This lid closes a flameproof battery box inside a mobile robot. If gas ignites in the box, the lid must hold 7 bar and let no flame out through the joint.

The box is aluminium. Its room is 236 × 146 mm inside. Round it runs a flat flange 10 mm thick, whose outside is 270 × 180 mm with 28 mm corners. For gas group IIA the joint must be bare metal on metal, at least 12.5 mm wide, with at least 8 mm between the room and any screw hole.

There are 30 mm of headroom above the flange. Weight matters, as the robot is already heavy. The lid comes off when the battery is changed. Build rate: 20 a year.

Seven bar on 236 × 146 mm lifts the lid with 24 kN. Sixteen M5 screws hold it down. They don't share it equally: the ribs lead most of it to the long sides, where a screw takes up to 0.7 × 51.6 × 146 / 2 = 2.6 kN. A stainless M5 of class A4-80 yields at 8.5 kN. All sixteen stand 11 mm from the room, which leaves 8.25 mm to the edge of their holes. The whole 17 mm flange serves as the flame path, and its face is milled flat with no gasket.

A plain plate about 9 mm thick would be strong enough, but heavier and far less stiff, and bending opens the joint. So I mill the lid from 6061-T6 with an 8 mm rim, a 4 mm floor and four ribs 5 mm wide and 24 mm high. Each rib carries a strip of 51.6 mm: 0.7 × 51.6 × 168² / 8 = 127 N m. With the floor as its flange (I = 13,300 mm⁴), that gives about 170 MPa, below yield.

The long-side screws sit midway between ribs, where a key reaches them. Bay corners have an 11 mm radius for a stout cutter.

CAD program (CadQuery, mm):

```python
"""Battery lid. Lies metal to metal on the box's flange."""

import cadquery as cq

CLEAR = {3: 3.4, 4: 4.5, 5: 5.5, 6: 6.6, 8: 9}
LID_T = 4
BATTERY_W = 236
BATTERY_L = 146
BATTERY_R = 11
FLAME_PATH, FLAME_SCREWS_AT = 17, 11  # IEC 60079-1, IIA flange: 12.5 wide at least, and 8 from the room to a hole
BATTERY_LID_T, BATTERY_RIB_W, BATTERY_RIB_H, BATTERY_BAYS = 8, 5, 24, 5  # an ignition of 7 bar bends the ribs with 170 MPa


def border(width, length, across, along):
    """A row of screws on each side of a rectangle, with none in the corners."""
    return ([(width * ((k + 0.5) / across - 0.5), y * length / 2) for y in (-1, 1) for k in range(across)]
            + [(x * width / 2, length * ((k + 0.5) / along - 0.5)) for x in (-1, 1) for k in range(along)])


def slab(width, length, radius, z0, z1):
    """A rectangle with round corners, from z0 to z1."""
    return (
        cq.Workplane("XY", origin=(0, 0, z0))
        .rect(width, length)
        .extrude(z1 - z0)
        .edges("|Z")
        .fillet(radius)
    )


BATTERY_RIM = (BATTERY_W + 2 * FLAME_PATH, BATTERY_L + 2 * FLAME_PATH, BATTERY_R + FLAME_PATH)
BATTERY_LID_SCREWS = border(BATTERY_W + 2 * FLAME_SCREWS_AT, BATTERY_L + 2 * FLAME_SCREWS_AT, BATTERY_BAYS, 3)

bay = (BATTERY_W + 2 * FLAME_SCREWS_AT) / BATTERY_BAYS

ribs = (
    cq.Workplane("XY")
    .rarray(bay, 1, BATTERY_BAYS - 1, 1)
    .rect(BATTERY_RIB_W, BATTERY_RIM[1])
    .extrude(BATTERY_RIB_H)
)

bays = (
    cq.Workplane("XY", origin=(0, 0, LID_T))
    .rect(BATTERY_W, BATTERY_L)
    .extrude(BATTERY_LID_T)
    .cut(ribs)
    .edges("|Z")
    .fillet(BATTERY_R)
)

lid = (
    slab(*BATTERY_RIM, 0, BATTERY_LID_T)
    .union(ribs)
    .cut(bays)
    .pushPoints(BATTERY_LID_SCREWS)
    .circle(CLEAR[5] / 2)
    .cutBlind(BATTERY_LID_T)
)

result = lid
```
